The middle stage of the robot's telescopic arm is a column that slides up and down and carries a lower stage. 600 a year.

The datum is the lower end; x is across, and y 0 is the side rail's centre line.

- Side rail, size 15, 820 mm long: base at x 34, 14 M4 at 60 mm pitch from z 50.
- Back rail, 760 mm: base at y 12, centred on x 4, 13 M4 from z 85.
- Two belt wheels, 56 mm across, on M8 screws at x 4, z 30 and 865, standing on the back. Their nuts sit inside. The upper one needs 8 mm of take-up.
- Plates on both ends, four M5 each, at x ±29.5, y -6 and 8. The top plate reaches over the upper wheel.

The belt, y 20 to 30, is open to fingers on the -x side and should be covered. The rails' holes leave their screws only 0.5 mm. Stripping a sprue bends the column sideways with 203 Nm.

The section is the same over the whole length, 600 times a year, so it is extruded in 6063-T6 and sawn to 900 mm. That puts the upper wheel, 865 + 4 + 28 = 897 mm, just under the top plate.

It is a flat box of 69.5 by 25.5 mm with a hollow of 50 by 13.5 mm for the wheels' nuts. The sides are 9 mm or more, which gives the end plates' M5 solid corners. The back is 8 mm, for the rail's M4. Sideways, 203 Nm give about 14 MPa at a section through a side rail's thread. A lip 3 mm thick covers the belt on the open side.

An extrusion isn't straight enough for a rail. Each rail lies in a milled groove, 16 mm wide and 1.5 mm deep, against one flank. Its threads are cut in the same set-up and held to a position of 0.15 mm, because the screws have so little room.

The upper wheel's hole is a slot. The whole is anodised.

The part in CadQuery (millimetres):

```python
"""Column. The middle stage; its lip hides the doubling belt. The side rail's centre line, the brief's y 0, is at y -168 here."""

import cadquery as cq

GUIDE_WIDTH = 15
GUIDE_SEAT = 9.7  # of the rail's screws, over its base
RAIL_PITCH = 60
RAIL_END = 20
LIFT_HOLES = 14
STAGE_HOLES = 13


def rail_length(count):
    return 2 * RAIL_END + (count - 1) * RAIL_PITCH


def rail_holes(start, count):
    return [start + RAIL_END + k * RAIL_PITCH for k in range(count)]


COLUMN_HALF, COLUMN_Y = 34, (-180, -154.5)
SEAT_W, SEAT_DEPTH = 16, 1.5  # the milled groove in which a size 15 rail lies, against one flank
LIFT_RAIL_Y = -168
COLUMN_LENGTH = 900
COLUMN_BORE = ((-25, 25), (-176, -162.5))
LIP_T, LIP_EDGE = 3, -138
COLUMN_CAP_T, COLUMN_FOOT_T = 9.53, 12
LIFT_RAIL_START, STAGE_RAIL_START = 30, 65
STAGE_SEAT = COLUMN_Y[1] - SEAT_DEPTH
STAGE_X = 4
PORT_X, PORT_Y = (-29.5, 29.5), (-174, -160)
RAIL_SCREW_D, RAIL_SCREW_LENGTH = 4, 16
END_SCREW_D, END_SCREW_PITCH, END_TAP_DRILL = 5, 0.8, 4.2
FOOT_SCREW_LENGTH, CAP_SCREW_LENGTH = 30, 25
WHEEL_Z, TAKE_UP = (30, 865), 8
WHEEL_HOLE = 9

COLUMN_SECTION = [
    (-COLUMN_HALF, COLUMN_Y[0]), (COLUMN_HALF + SEAT_DEPTH, COLUMN_Y[0]), (COLUMN_HALF + SEAT_DEPTH, COLUMN_Y[1]),
    (LIP_T - COLUMN_HALF, COLUMN_Y[1]), (LIP_T - COLUMN_HALF, LIP_EDGE), (-COLUMN_HALF, LIP_EDGE),
]
SEAT_ASIDE = (SEAT_W - GUIDE_WIDTH) / 2

wall = COLUMN_Y[1] - COLUMN_BORE[1][1]

# Extrusion
part = (
    cq.Workplane("XY")
    .polyline(COLUMN_SECTION)
    .close()
    .extrude(COLUMN_LENGTH)
    .edges("|Z and (not <Y)")
    .fillet(1)
    .edges("|Z and <Y")
    .fillet(2)
)
(x0, x1), (y0, y1) = COLUMN_BORE
part = part.cut(
    cq.Workplane("XY", origin=(x0, y0, 0))
    .box(x1 - x0, y1 - y0, COLUMN_LENGTH, centered=False)
    .edges("|Z")
    .fillet(1)
)

# Lift rail: groove and threads through the wall
length = rail_length(LIFT_HOLES)
part = part.cut(
    cq.Workplane("YZ", origin=(COLUMN_HALF + SEAT_DEPTH, 0, 0))
    .center(LIFT_RAIL_Y + SEAT_ASIDE, LIFT_RAIL_START + length / 2)
    .slot2D(length + SEAT_W, SEAT_W, 90)
    .extrude(-SEAT_DEPTH)
)
part = part.cut(
    cq.Workplane("YZ", origin=(COLUMN_HALF + GUIDE_SEAT, 0, 0))
    .pushPoints([(LIFT_RAIL_Y, z) for z in rail_holes(LIFT_RAIL_START, LIFT_HOLES)])
    .circle(RAIL_SCREW_D / 2)
    .extrude(-(RAIL_SCREW_LENGTH + 4))
)

# Stage rail: groove and threads through the wall
length = rail_length(STAGE_HOLES)
part = part.cut(
    cq.Workplane("XZ", origin=(0, COLUMN_Y[1], 0))
    .center(STAGE_X + SEAT_ASIDE, STAGE_RAIL_START + length / 2)
    .slot2D(length + SEAT_W, SEAT_W, 90)
    .extrude(SEAT_DEPTH)
)
part = part.cut(
    cq.Workplane("XZ", origin=(0, STAGE_SEAT + GUIDE_SEAT, 0))
    .pushPoints([(STAGE_X, z) for z in rail_holes(STAGE_RAIL_START, STAGE_HOLES)])
    .circle(RAIL_SCREW_D / 2)
    .extrude(RAIL_SCREW_LENGTH + 4)
)

# Blind threads for the foot and the cap; the tap drill runs on past them.
ports = [(x, y) for x in PORT_X for y in PORT_Y]
for seat, way, screw in (
    (-COLUMN_FOOT_T, 1, FOOT_SCREW_LENGTH),
    (COLUMN_LENGTH + COLUMN_CAP_T, -1, CAP_SCREW_LENGTH),
):
    depth = screw + 2 * END_SCREW_PITCH
    for d, reach in ((END_SCREW_D, depth), (END_TAP_DRILL, depth + 2 * END_SCREW_PITCH)):
        part = part.cut(
            cq.Workplane("XY", origin=(0, 0, seat)).pushPoints(ports).circle(d / 2).extrude(way * reach)
        )

# Belt wheels: a fixed hole below, a take-up slot above
part = part.cut(
    cq.Workplane("XZ", origin=(0, COLUMN_Y[1], 0))
    .moveTo(STAGE_X, WHEEL_Z[0])
    .circle(WHEEL_HOLE / 2)
    .extrude(wall)
)
part = part.cut(
    cq.Workplane("XZ", origin=(0, COLUMN_Y[1], 0))
    .center(STAGE_X, WHEEL_Z[1])
    .slot2D(TAKE_UP + WHEEL_HOLE, WHEEL_HOLE, 90)
    .extrude(wall)
)

result = part
```
